Holds the camera and video aerial in the nose of a racing quadcopter. Datum: top face of the frame plate at the craft's centre, nose towards -Y.

- Camera unit: two 0.8 mm boards, 20.5 x 12.6 mm, 4.4 mm deep overall, joined by 1.6 mm wide pin strips at x ±8.8. Its lower front edge lies at y -24.6, z 3, and it leans back 30 degrees.
- A chip 0.9 mm tall stands on its rear face, from x -0.5 to 4.5.
- Aerial: 5 mm sleeve, foot at (-1.5, -11.8, 11.1), leaning back 44 degrees and turned 9 degrees towards +X. Its 1.1 mm cable runs straight on from the foot to the back of the rear board, where it is soldered.
- Frame plate: 2 mm thick, with 2.2 mm holes at x ±6.5, y -22, and a window from x -4 to 4 and y -23.5 to -8.
- Circuit boards begin at y -10.5; a top plate, held by four nuts and with an opening for the aerial, closes the space at z 14.8.
- Load: 6.5 N head-on at the lens.
- The camera must come out for repair.
- 500 a year, no tooling bill.

Seat, backrest, aerial saddle and catches point in different directions, and 500 a year does not pay for a mould. Printed PA12 gives them in one tough, springy piece.

A V-shaped seat in the base sets the 30 degree lean. Two ribs at x ±5.8 back the rear board for 12 mm of its 12.6 mm height, clear of the chip, and take a knock on the lens down to the plate. The saddle bridges them, with a hollow 0.2 mm larger in radius than the aerial, and stops 0.5 mm short of the circuit boards.

The camera slides down onto two tongues, 2.4 mm thick in the 2.8 mm gap between its boards and just inside the pin strips. Two hooks then snap over the rear board's top edge. Each bends 0.6 mm over about 10 mm of free length, a strain near 1%, so the camera can be released again. The top plate must come off first, as it lies only 0.9 mm above the camera.

Two 1.9 mm pegs, 1.8 mm long, locate the cradle in the plate, where it is glued.

The model, in FreeCAD:

```python
"""Camera cradle. The camera slides down its backrest onto two tongues, and two hooks snap over the top edge of the rear board, the transmitter. The deck is the frame plate's top face."""

import FreeCAD as App
import Part
from FreeCAD import Vector

CAMERA_W, CAMERA_H, CAMERA_DEPTH, CAMERA_BOARD_T = 20.5, 12.6, 4.4, 0.8
CAMERA_Y, CAMERA_Z, CAMERA_TILT = -24.6, 3, 30  # its top edge stays 0.9 under the top plate
CAMERA_HEADER_X = 8.8
CAMERA_HEADER_W = 1.6
CRADLE_W, CRADLE_FRONT, CRADLE_BACK, CRADLE_DIP = 16.5, -26, -17.5, 1.2
CRADLE_PLAY = 0.2
RIB_X, RIB_T, RIB_H, RIB_HEEL = 5.8, 1.2, 12, -14  # the backrest
TONGUE_W, TONGUE_H = 2.5, 5  # between the camera's two boards
HOOK_W, HOOK_T, HOOK_BARB, HOOK_LEAD = 1.3, 1.2, 0.6, 1.5
SADDLE_FOOT, SADDLE_TOP, SADDLE_GAP, SADDLE_BACK = 11, 14.6, 1.2, -11  # the dipole's seat
PEG_D, PEG_L, PEG_PITCH, PEG_Y = 1.9, 1.8, 13, -22
DIPOLE_D = 5
DIPOLE_L = 12.6
COAX_D = 1.1
DIPOLE_ROOT, DIPOLE_LEAN, DIPOLE_YAW = (-1.5, -11.8, 11.1), 44, 9


def camera_plane():
    """The front face of the camera's board, from the middle of its lower edge; heights count from the deck."""
    return App.Placement(Vector(0, CAMERA_Y, CAMERA_Z), App.Rotation(Vector(1, 0, 0), 90 - CAMERA_TILT))


def dipole_plane():
    """The foot of the dipole's sleeve; heights count from the deck."""
    turn = App.Rotation(Vector(0, 0, 1), -DIPOLE_YAW) * App.Rotation(Vector(1, 0, 0), -DIPOLE_LEAN)
    return App.Placement(Vector(*DIPOLE_ROOT), turn)


def on_backrest(up, behind):
    """Y and Z of a point, by its distances up the transmitter's board and behind it."""
    point = camera_plane().multVec(Vector(0, up, -CAMERA_DEPTH - behind))
    return point.y, point.z


def prism(points, direction):
    """A closed outline, extruded."""
    return Part.Face(Part.makePolygon(points + points[:1])).extrude(direction)


def upright(outline, x, thickness):
    """A plate across X, centred on x, from the Y and Z of its corners."""
    return prism([Vector(x - thickness / 2, y, z) for y, z in outline], Vector(thickness, 0, 0))


saddle_foot, saddle_top = on_backrest(SADDLE_FOOT, SADDLE_GAP), on_backrest(SADDLE_TOP, SADDLE_GAP)
saddle = [saddle_top, (SADDLE_BACK, saddle_top[1]), (SADDLE_BACK, saddle_foot[1])]
catch = CAMERA_H + CRADLE_PLAY

front_left, front_right = Vector(-CRADLE_W / 2, CRADLE_FRONT, 0), Vector(CRADLE_W / 2, CRADLE_FRONT, 0)
back_left, back_right = Vector(-CRADLE_W / 2, CRADLE_BACK, 0), Vector(CRADLE_W / 2, CRADLE_BACK, 0)
front = Part.Arc(front_left, Vector(0, CRADLE_FRONT + CRADLE_DIP, 0), front_right).toShape()
sides = Part.makePolygon([front_right, back_right, back_left, front_left])
plan = Part.Face(Part.Wire([front] + sides.Edges))
cradle = plan.extrude(Vector(0, 0, CAMERA_Z))
corners = [e for e in cradle.Edges if abs(e.CenterOfMass.z - CAMERA_Z / 2) < 0.01]
cradle = cradle.makeFillet(0.6, corners)

# The V-shaped seat sets the camera's tilt
camera = Part.makeBox(CAMERA_W, CAMERA_H, 2 * CAMERA_DEPTH, Vector(-CAMERA_W / 2, 0, -CAMERA_DEPTH))
cradle = cradle.cut(camera.transformed(camera_plane().toMatrix()))

# Two ribs take a knock on the lens, and carry the saddle between them
heel = on_backrest(0, 0)
rib = [(RIB_HEEL, 0)] + saddle[::-1] + [on_backrest(RIB_H, 0), heel, (heel[0], 0)]
ribs = [upright(rib, x, RIB_T) for x in (-RIB_X, RIB_X)]
seat = upright([saddle_foot] + saddle[::-1], 0, 2 * RIB_X)
cradle = cradle.multiFuse(ribs + [seat]).removeSplitter()

sleeve = Part.makeCylinder(DIPOLE_D / 2 + CRADLE_PLAY, DIPOLE_L)
coax = Part.makeBox(
    COAX_D + 1, DIPOLE_D, DIPOLE_L,
    Vector(-(COAX_D + 1) / 2, COAX_D / 2 + CRADLE_PLAY - DIPOLE_D, -DIPOLE_L / 2),
)
for tool in (sleeve, coax):
    cradle = cradle.cut(tool.transformed(dipole_plane().toMatrix()))

# The tongues stand just inside the camera's pin headers
tongue_x = CAMERA_HEADER_X - CAMERA_HEADER_W / 2 - CRADLE_PLAY - TONGUE_W / 2
tongue_t = 2 * (CAMERA_DEPTH / 2 - CAMERA_BOARD_T - CRADLE_PLAY)
w = TONGUE_W / 2
tongue = [(-w, 0), (w, 0), (w, TONGUE_H - 0.5), (w - 0.5, TONGUE_H), (-w + 0.5, TONGUE_H), (-w, TONGUE_H - 0.5)]
added = []
for x in (-tongue_x, tongue_x):
    points = [Vector(x + px, py, -CAMERA_DEPTH / 2 - tongue_t / 2) for px, py in tongue]
    added.append(prism(points, Vector(0, 0, tongue_t)).transformed(camera_plane().toMatrix()))

hook = [(0, 0), (0, HOOK_T), (catch + HOOK_LEAD, HOOK_T), (catch + HOOK_LEAD, 0.1), (catch + 0.3, -HOOK_BARB), (catch, -HOOK_BARB), (catch, 0)]
for side in (-1, 1):
    added.append(upright([on_backrest(*corner) for corner in hook], side * (CRADLE_W - HOOK_W) / 2, HOOK_W))

for x in (-PEG_PITCH / 2, PEG_PITCH / 2):
    added.append(Part.makeCylinder(PEG_D / 2, PEG_L, Vector(x, PEG_Y, -PEG_L)))
cradle = cradle.multiFuse(added).removeSplitter()
cradle = cradle.makeChamfer(0.3, [e for e in cradle.Edges if e.CenterOfMass.z < -PEG_L + 0.01])

result = cradle
Part.show(result)
```
